A folding propeller has two blades, each on an upright sleeve that stands in the hub below. Pulled from one end only, the sleeves would lean outward. Design the link that ties their upper ends together.

- Sleeves: 7.96 mm outside, 62 mm between axes. The link drops over both from above.
- Under it, at each sleeve, lies a flat metal pad 26 mm across.
- On it, round each sleeve, sits a disc spring 16 mm across that presses down with up to 160 N.
- Each blade pulls outward with 2.8 kN at full speed. The hub takes part of that, but count on the whole for safety.
- It spins at up to 4,400 rpm, so keep it light and symmetrical.
- Rain and farm chemicals.

One per propeller, 4,000 a year.

This is a tie with two holes, so a flat strip is enough: 3 mm 6061-T6, laser cut, with round ends. It is 16 mm wide, so each disc spring rests on it fully, and 78 mm long.

The weakest section is across a hole, (16 - 8) x 3 = 24 mm². If the hub gave no help at all, 2.8 kN would load it to 117 MPa, about two fifths of yield.

The holes decide whether it works. A loose hole would let the sleeve lean before the bar took any load. So the laser cuts them undersize, and they are then reamed to 8 mm, which leaves 0.04 mm on the sleeve. A 0.3 mm chamfer on the underside helps the bar find both sleeves at once. The anodising is masked where it would spoil the fit. The bar is the same end for end and adds no imbalance.

The model, in FreeCAD:

```python
"""Top bar. Reamed to the sleeves, so that it takes its share of the blades' pull."""

import FreeCAD as App
import Part
from FreeCAD import Vector

PIVOT_R = 31
BAR_T = 3
BAR_W = 16
PIVOT_D = 8
PIVOT_LEAD = 0.3


def top_bar_outline(hole):
    r = BAR_W / 2
    outline = Part.Wire([
        Part.LineSegment(Vector(-PIVOT_R, -r, 0), Vector(PIVOT_R, -r, 0)).toShape(),
        Part.Arc(Vector(PIVOT_R, -r, 0), Vector(PIVOT_R + r, 0, 0), Vector(PIVOT_R, r, 0)).toShape(),
        Part.LineSegment(Vector(PIVOT_R, r, 0), Vector(-PIVOT_R, r, 0)).toShape(),
        Part.Arc(Vector(-PIVOT_R, r, 0), Vector(-PIVOT_R - r, 0, 0), Vector(-PIVOT_R, -r, 0)).toShape(),
    ])
    sketch = Part.Face(outline)
    for x in (-PIVOT_R, PIVOT_R):
        circle = Part.Circle(Vector(x, 0, 0), Vector(0, 0, 1), hole / 2).toShape()
        sketch = sketch.cut(Part.Face(Part.Wire(circle)))
    return sketch.Faces[0]


bar = top_bar_outline(PIVOT_D).extrude(Vector(0, 0, BAR_T))
for x in (-PIVOT_R, PIVOT_R):
    bar = bar.cut(Part.makeCone(PIVOT_D / 2 + PIVOT_LEAD, PIVOT_D / 2, PIVOT_LEAD, Vector(x, 0, 0)))

result = bar
Part.show(result)
```
